All cables of an underwater robot enter its electronics hull through this end cap, at 30 m depth in sea water. The hull is a tube of 152.4 mm outside diameter. From its end the bore is 149 mm for 9 mm, tapers at 15°, and is a 147 mm sealing seat from 12.7 to 30 mm. Six 4.5 mm radial holes lie 5 mm from the end.

The cap has to take fourteen M10 screw-in sockets with 16 mm hexagons and 15 mm plug sleeves, one M10 vent plug, and a tether lead whose M10 neck must not turn while its nut is tightened. Inside, an equipment tray's 76 mm wide flange bolts on with four M4 screws at ±10 and ±30 mm across, 19 mm above the axis, and gives off heat there. It must come off again after months under water. Two a year.

The cap has to seal, carry sixteen fittings and cool the tray, so it is turned from solid 6061-T6 and hard-anodised.

Its 146.9 mm spigot has two grooves for 141 × 3.5 mm O-rings. They start 14 mm in, past the taper, and are 2.8 mm deep to the seat, a squeeze of 20%. A 7 mm flange takes the sea's push on the tube's end, so the six radial M4 screws only keep the cap from backing out.

The floor is 10 mm thick, enough thread for an M10 fitting. Over its 124 mm dish it sees 1.24 × 0.30 × (62 / 10)² = 14 MPa, so the holes are no worry. Twelve sockets stand on a 50 mm radius, 26 mm apart, which leaves 11 mm between the 15 mm sleeves; two more and the vent lie inside. The tether's hole is plain, 10.2 mm. Blind threads hold the tray against the floor. Two notches in the flange let a screwdriver lift the cap off its O-rings.

CAD program (CadQuery, mm):

```python
"""Front cap. With the holes for the sockets, the tether, and the vent plug through which the hull is vacuum-tested."""

import cadquery as cq

TUBE_D = 152.4
SEAT_D = 147
MOUTH_D = 149
MOUTH_L = 9
CAP_FLANGE, CAP_FLOOR, CAP_SPIGOT, CAP_GROOVES, CAP_SCREW_Z = 7, 3, 28, (14, 21), 5
PRY_D, PRY_Z, PRY_ANGLE = 6, -2, 15
TRAY_SCREWS = [(x, 19) for x in (-30, -10, 10, 30)]
PITCH = {4: 0.7}
EDGE = 0.4


def drill(*runs):
    """A blind hole down from the origin, through runs of (diameter, end depth) to the drill's point."""
    points, start = [(0, 0.01)], -0.01
    for d, end in runs:
        points += [(d / 2, -start), (d / 2, -end)]
        start = end
    points.append((0, -end - 0.6 * d / 2))
    return cq.Workplane("XZ").polyline(points).close().revolve(360, (0, 0, 0), (0, 1, 0))


def tapped(m, depth):
    """A blind tapped hole; threads stand at their major diameter."""
    return drill((m, depth), (round(m - PITCH[m], 1), depth + 2 * PITCH[m]))


def radial(hole, r, z, angle):
    """Turns a hole to run inwards from radius r."""
    return hole.rotate((0, 0, 0), (0, 1, 0), 90).translate((r, 0, z)).rotate((0, 0, 0), (0, 0, 1), angle)


COLLAR_D, SPIGOT_D, GROOVE_D, GROOVE_W = MOUTH_D - 0.1, SEAT_D - 0.1, SEAT_D - 5.6, 4.6
CAP_DISH = [(124, 10), (133, CAP_SPIGOT)]
GLAND_R, HULL_VENT = 50, (0, -26)
TETHER_GLAND, STEREO_SOCKET, CAMERA_SOCKET = (21, -15), (-21, -15), (0, 32)

flange = cq.Workplane("XY").circle(TUBE_D / 2).extrude(-CAP_FLANGE).faces("<Z or >Z").edges().chamfer(EDGE)
collar = cq.Workplane("XY").circle(COLLAR_D / 2).extrude(MOUTH_L - 0.5).faces(">Z").edges().chamfer(EDGE)

spigot = cq.Workplane("XY").circle(SPIGOT_D / 2).extrude(CAP_SPIGOT)
for z in CAP_GROOVES:
    spigot = spigot.cut(
        cq.Workplane("XY", origin=(0, 0, z)).circle(TUBE_D / 2).circle(GROOVE_D / 2).extrude(GROOVE_W)
    )
spigot = spigot.edges("%CIRCLE").edges(cq.selectors.RadiusNthSelector(-1)).chamfer(EDGE)

(floor_d, ledge_z), (dish_d, rim_z) = CAP_DISH
dish = (
    cq.Workplane("XZ")
    .polyline([
        (0, CAP_FLOOR),
        (floor_d / 2, CAP_FLOOR),
        (floor_d / 2, ledge_z - EDGE),
        (floor_d / 2 + EDGE, ledge_z),
        (dish_d / 2, ledge_z),
        (dish_d / 2, rim_z - EDGE),
        (dish_d / 2 + EDGE, rim_z),
        (0, rim_z),
    ])
    .close()
    .revolve(360, (0, 0, 0), (0, 1, 0))
)

piece = flange.union(collar).union(spigot).cut(dish)

# sockets, vent and tether
piece = piece.polarArray(GLAND_R, 15, 360, 12).circle(10 / 2).cutThruAll()
piece = piece.pushPoints([STEREO_SOCKET, CAMERA_SOCKET, HULL_VENT]).circle(10 / 2).cutThruAll()
piece = piece.pushPoints([TETHER_GLAND]).circle(10.2 / 2).cutThruAll()

# screws and pry holes
for k in range(6):
    piece = piece.cut(radial(tapped(4, 7.5), COLLAR_D / 2, CAP_SCREW_Z, 60 * k))
for k in range(2):
    piece = piece.cut(radial(drill((PRY_D, PRY_D)), TUBE_D / 2, PRY_Z, PRY_ANGLE + 180 * k))
for x, y in TRAY_SCREWS:
    piece = piece.cut(tapped(4, 6.4).translate((x, y, CAP_FLOOR)))

result = piece
```
